In a small servo this wheel must turn around a fixed tower that carries its own lower bearing, while passing 0.19 N m to a pinion above. With the lower face of its teeth as z = 0, the tower is 6.6 mm across there and its bush ends at z = 2.75; the driving pinion, 11 teeth of module 0.3 at 20° with shift +0.4, stands 9 mm away and reaches z = 1.85, and from z = 2.0 upward a gear 6.9 mm across turns on that same axis. The driven pinion offers a stub of 9 teeth, module 0.4 and shift +0.4, turned down to 4 mm and 2 mm long, whose end lies at z = 2.8. The required ratio is about 4.5:1, running greased, for 50,000 servos a year.

The teeth have to run low and the hub has to sit above the tower, so the wheel is a hat. Its rim has 49 teeth of module 0.3, a ratio of 4.45:1, with a shift of -0.4 to suit the 9 mm centres.

The crown is 10 mm across, which leaves 0.55 mm to the gear beside it. Its 7.5 mm bore clears the tower by 0.45 mm and leaves a 1.25 mm wall. A 2 mm roof, broached to the stub's tooth form, takes the pinion.

Tooth force is 0.19 N m / 7.35 mm = 26 N. On a 1.5 mm face with a form factor of 3, that is about 170 MPa, within the 300 MPa or so of brass bar. Brass C360 also turns easily, which suits a part hollowed from the bar before it is hobbed.

The model, in CadQuery:

```python
"""Second wheel. A hat: its hollow crown stands over the tower that covers the motor pinion."""

import math
import cadquery as cq


class Teeth:
    def __init__(self, module, count, shift, thinned=0.02, topped=0, angle=20):
        self.module, self.count, self.shift = module, count, shift
        self.thinned, self.topped, self.angle = thinned, topped, angle


SHIFT = 0.4
SECOND_WHEEL = Teeth(0.3, 49, -SHIFT, 0.04)
SECOND_PINION = Teeth(0.4, 9, SHIFT, topped=0.05)
SECOND_FACE = 1.5
SECOND_STUB_D = 4
STUB_PRESS, STUB_PLAY, EDGE_BREAK = 0.02, 0.02, 0.1
CROWN_D, CROWN_BORE, CROWN_HIGH, CROWN_ROOF = 10, 7.5, 4.8, 2


def polar(radius, angle):
    return radius * math.cos(angle), radius * math.sin(angle)


def tip_d(teeth):
    return teeth.module * (teeth.count + 2 + 2 * (teeth.shift - teeth.topped))


def root_d(teeth):
    return teeth.module * (teeth.count - 2.5 + 2 * teeth.shift)


def base_r(teeth):
    return teeth.module * teeth.count / 2 * math.cos(math.radians(teeth.angle))


def half_tooth(teeth, radius):
    """Half the angle that a tooth takes at this radius."""
    pressure, here = math.radians(teeth.angle), math.acos(min(base_r(teeth) / radius, 1))
    thick = math.pi / 2 + 2 * teeth.shift * math.tan(pressure) - teeth.thinned / teeth.module
    return thick / teeth.count + math.tan(pressure) - pressure - math.tan(here) + here


def toothed(teeth):
    """Outline of an involute gear with a tooth on +x."""
    root, tip, pitch = root_d(teeth) / 2, tip_d(teeth) / 2, 2 * math.pi / teeth.count
    foot, toe = max(root + 0.45 * teeth.module, base_r(teeth)), 0.25 * teeth.module / root
    waist = half_tooth(teeth, foot)
    rounded_root = [(root, waist + toe), (0.7 * root + 0.3 * foot, waist + 0.35 * toe), (foot, waist)]
    flank = [(r, half_tooth(teeth, r)) for r in (foot, 0.55 * foot + 0.45 * tip, tip)]
    land = [(tip, side * half_tooth(teeth, tip)) for side in (-1, 0, 1)]
    gap = [(root, waist + toe), (root, pitch / 2), (root, pitch - waist - toe)]
    rising = [[(r, -a) for r, a in arc] for arc in (rounded_root, flank)]
    arcs = [*rising, land, flank[::-1], rounded_root[::-1], gap]
    outline = cq.Workplane("XY").moveTo(*polar(root, -waist - toe))
    for k in range(teeth.count):
        for arc in arcs:
            middle, end = [polar(r, k * pitch + a) for r, a in arc[1:]]
            outline = outline.threePointArc(middle, end)
    return outline.close()


def socket_pilot(teeth):
    """The stock drill that clears a pinion's root."""
    return math.ceil((root_d(teeth) + 0.6 * teeth.module) * 10) / 10


def stub_socket(teeth, stub_d):
    """Corners of the broached hole in a wheel that takes its pinion's stub teeth, tight on their tips."""
    inner, outer = socket_pilot(teeth) / 2 + 0.02, (stub_d - STUB_PRESS) / 2
    radii = (inner, (inner + outer) / 2, outer)
    flank = [(r, half_tooth(teeth, r) + STUB_PLAY / r) for r in radii]
    slot = [(r, -a) for r, a in flank] + [(outer, 0)] + flank[::-1]
    return [polar(r, 2 * math.pi * k / teeth.count + a) for k in range(teeth.count) for r, a in slot]


crown = cq.Workplane("XY").circle(CROWN_D / 2).extrude(CROWN_HIGH).faces(">Z").edges().chamfer(3 * EDGE_BREAK)
bore = cq.Workplane("XY").circle(CROWN_BORE / 2).extrude(CROWN_HIGH - CROWN_ROOF)
socket = (
    cq.Workplane("XY")
    .workplane(offset=CROWN_HIGH - CROWN_ROOF)
    .polyline(stub_socket(SECOND_PINION, SECOND_STUB_D))
    .close()
    .extrude(CROWN_ROOF)
)

result = toothed(SECOND_WHEEL).extrude(SECOND_FACE).union(crown).cut(bore).cut(socket)
```
